A toy robot's right gear train is stacked on this lid, which also carries the motor. 20,000 yearly. Datum: floor below the axle, mid-robot; X forward, Y up, Z outward; mm.

- Gear case: closes at Z 16.2, its outline 11.5 round the five axes below. Spigots, 4.4 × 1, at (27.5, 39.8) and (−10, 29), their distance true to ±0.14; 2.2 screws there and at (23, 15.3). The case also steadies the pins' outer ends, in holes of 1.6, and bears the wheel shaft again at Z 30 to 33.
- Motor: face at Z 14.2, axis (4, 36.1), bush 6.2; two M2 screws 16 apart, on a line at 105° to X.
- Steel pins, 1.5 × 13.8, fixed here from Z 15.2, at (11.4, 21.6), (21.1, 27.7), (15.4, 37.7). The gears on them bear at Z 22.4, 19.5 and 17.8, the last inside a 4.2 recess.
- Wheel shaft, 3, turning at 36 rpm, at (0, 20), from Z 16; 10 N sideways. Its end must be supported from the motor side while the wheel is pressed on.

Two spigots in two round seats would fight over their distance, which scatters by 0.14. So the front seat is round, 4.44 across, and the rear one is a slot of 4.44 × 4.84 that points at it. The slot gives 0.2 mm more each way along that line and still fixes the angle. The round seat is at the front because two of the three pins stand much nearer to it.

The lid is a 2 mm ABS plate, injection moulded. The pins are pressed into bores of 1.48 in bosses 3.6 across. Each boss ends 0.15 under its gear and so carries the pin as far up as the gear allows; the last one reaches into the recess.

The wheel shaft runs in a bore of 3.1, 5.65 long, which is ample for 10 N. Behind it a 2 mm hole lets an anvil reach the shaft's end for pressing. The motor's bush centres itself in a hole of 6.24.

The model, in FreeCAD:

```python
"""Right gear lid."""

import math
import FreeCAD as App
import Part
from FreeCAD import Vector

PIN_DRAFT = 0.6
BOSS = 4.4
CLEAR = 2.4
LEAD_IN = 0.3
SMALL_LEAD_IN = 0.2
WHEEL_D = 40
MODULE = 0.5
PINION_TEETH = 10
WHEEL_TEETH = 36
CENTRES = MODULE * (PINION_TEETH + WHEEL_TEETH) / 2
STAGE_ANGLES = (8, 32, 120, 188)
AXES = [(0, WHEEL_D / 2)]  # wheel shaft, third, second and first gear, motor
for stage_angle in STAGE_ANGLES:
    AXES.append((AXES[-1][0] + CENTRES * math.cos(math.radians(stage_angle)), AXES[-1][1] + CENTRES * math.sin(math.radians(stage_angle))))
GEAR_STEP = 2.9
END_PLAY = 0.15
LID_Z = 14.2
JOINT_Z = 16.2
CASE_R = 11.5
PLANES = [JOINT_Z + 0.4 + GEAR_STEP * k for k in (3, 2, 1, 0)]  # inner face of each wheel, in the order of AXES
PRESS, SLIP, RUN = 0.02, 0.04, 0.1  # on the diameter: how tight on a knurl, flat or pin, and the play of what locates and of what turns
PIN_D = 1.5
PIN_Z = 15.2
PIN_BOSS = 3.6
GEAR_RECESS = (4.2, 1.2)
SHAFT_D = 3
SHAFT_Z = 16
ANVIL_D = 2
SHAFT_BORE = SHAFT_D + RUN
LID_BEARING_TOP = 21.5
SENSOR_ANGLE = 10
SENSOR_SCREW_R = 12.3
MOTOR_BUSH = 6.2
MOTOR_HOLES = 16
MOTOR_ANGLE = 15
SENSOR_SCREW = (AXES[3][0] + SENSOR_SCREW_R * math.cos(math.radians(SENSOR_ANGLE)), AXES[3][1] + SENSOR_SCREW_R * math.sin(math.radians(SENSOR_ANGLE)))
LID_SCREWS, SPIGOT_L, LID_EAR_D = [(-10, 29), SENSOR_SCREW, (23, 15.3)], 1, 7  # the first two bosses reach into the lid: the second locates it, the first clocks it in a slot
LID_SLOT = 0.4  # how much longer than wide that slot is; it points at the round seat
LID_SLOT_ANGLE = math.degrees(math.atan2(LID_SCREWS[1][1] - LID_SCREWS[0][1], LID_SCREWS[1][0] - LID_SCREWS[0][0]))


def post(at, d, tip, root, draft=PIN_DRAFT):
    """A boss or core pin along z: d across at its tip, and wider by the draft toward its root."""
    base, way = Vector(at[0], at[1], tip), Vector(0, 0, math.copysign(1, root - tip))
    length = abs(root - tip)
    if draft:
        return Part.makeCone(d / 2, d / 2 + length * math.tan(math.radians(draft)), length, base, way)
    return Part.makeCylinder(d / 2, length, base, way)


def bore(at, d, mouth, end, lead_in=LEAD_IN):
    """A hole along z, with a lead-in at its mouth."""
    way = math.copysign(1, end - mouth)
    profile = [(0, mouth), (d / 2 + lead_in, mouth), (d / 2, mouth + way * lead_in), (d / 2, end), (0, end), (0, mouth)]
    face = Part.Face(Part.makePolygon([Vector(at[0] + r, at[1], z) for r, z in profile]))
    return face.revolve(Vector(at[0], at[1], 0), Vector(0, 0, 1), 360)


def toward(at, distance, angle):
    return (at[0] + distance * math.cos(math.radians(angle)), at[1] + distance * math.sin(math.radians(angle)))


def case_outline(radius, z):
    """The outline at that distance from the five axes."""
    points = [Vector(x, y, z) for x, y in AXES]
    return Part.Face(Part.makePolygon(points + points[:1])).makeOffset2D(radius)


def motor_screws():
    return [toward(AXES[4], MOTOR_HOLES / 2, MOTOR_ANGLE + turn) for turn in (90, -90)]


def lid_slot(width, z):
    """An oblong round the rear spigot, along the line to the front one."""
    a, r = LID_SLOT / 2, width / 2
    outline = [
        Part.LineSegment(Vector(-a, -r, 0), Vector(a, -r, 0)),
        Part.Arc(Vector(a, -r, 0), Vector(a + r, 0, 0), Vector(a, r, 0)),
        Part.LineSegment(Vector(a, r, 0), Vector(-a, r, 0)),
        Part.Arc(Vector(-a, r, 0), Vector(-a - r, 0, 0), Vector(-a, -r, 0)),
    ]
    face = Part.Face(Part.Wire([part.toShape() for part in outline]))
    face.Placement = App.Placement(Vector(LID_SCREWS[0][0], LID_SCREWS[0][1], z), App.Rotation(Vector(0, 0, 1), LID_SLOT_ANGLE))
    return face


tops = [plane - END_PLAY for plane in (PLANES[1], PLANES[2], PLANES[3] + GEAR_RECESS[1])]
thickness = Vector(0, 0, JOINT_Z - LID_Z)

lid = case_outline(CASE_R, LID_Z).extrude(thickness)
lid = lid.multiFuse([
    lid_slot(LID_EAR_D, LID_Z).extrude(thickness),
    post(LID_SCREWS[1], LID_EAR_D, LID_Z, JOINT_Z, 0),
    post(LID_SCREWS[2], BOSS + 0.4, LID_Z, JOINT_Z, 0),
]).removeSplitter()

lid = lid.cut(lid_slot(BOSS + SLIP, JOINT_Z).extrude(Vector(0, 0, -SPIGOT_L)))
slot_centre = Vector(LID_SCREWS[0][0], LID_SCREWS[0][1], JOINT_Z)
slot_rim = [
    e for e in lid.Edges
    if e.BoundBox.ZMin > JOINT_Z - 0.01
    and all(v.Point.distanceToPoint(slot_centre) < BOSS / 2 + LEAD_IN for v in e.Vertexes)
]
lid = lid.makeChamfer(LEAD_IN, slot_rim)
lid = lid.cut(lid_slot(CLEAR, LID_Z).extrude(thickness))

bosses = [post(axis, PIN_BOSS, top, LID_Z + 1) for axis, top in zip(AXES[1:4], tops)]
bosses.append(post(AXES[0], SHAFT_BORE + 2.7, LID_BEARING_TOP, LID_Z + 1))
lid = lid.multiFuse(bosses).removeSplitter()

holes = [bore(axis, PIN_D - PRESS, top, PIN_Z, SMALL_LEAD_IN) for axis, top in zip(AXES[1:4], tops)]
holes += [bore(AXES[0], SHAFT_BORE, LID_BEARING_TOP, SHAFT_Z - END_PLAY), post(AXES[0], ANVIL_D, LID_Z, JOINT_Z, 0)]
holes.append(bore(AXES[4], MOTOR_BUSH + SLIP, LID_Z, JOINT_Z))
holes.append(bore(LID_SCREWS[1], BOSS + SLIP, JOINT_Z, JOINT_Z - SPIGOT_L))
holes += [post(place, CLEAR, LID_Z, JOINT_Z, 0) for place in LID_SCREWS[1:]]
holes += [post(place, CLEAR - 0.2, LID_Z, JOINT_Z, 0) for place in motor_screws()]
for hole in holes:
    lid = lid.cut(hole)

result = lid.removeSplitter()
Part.show(result)
```
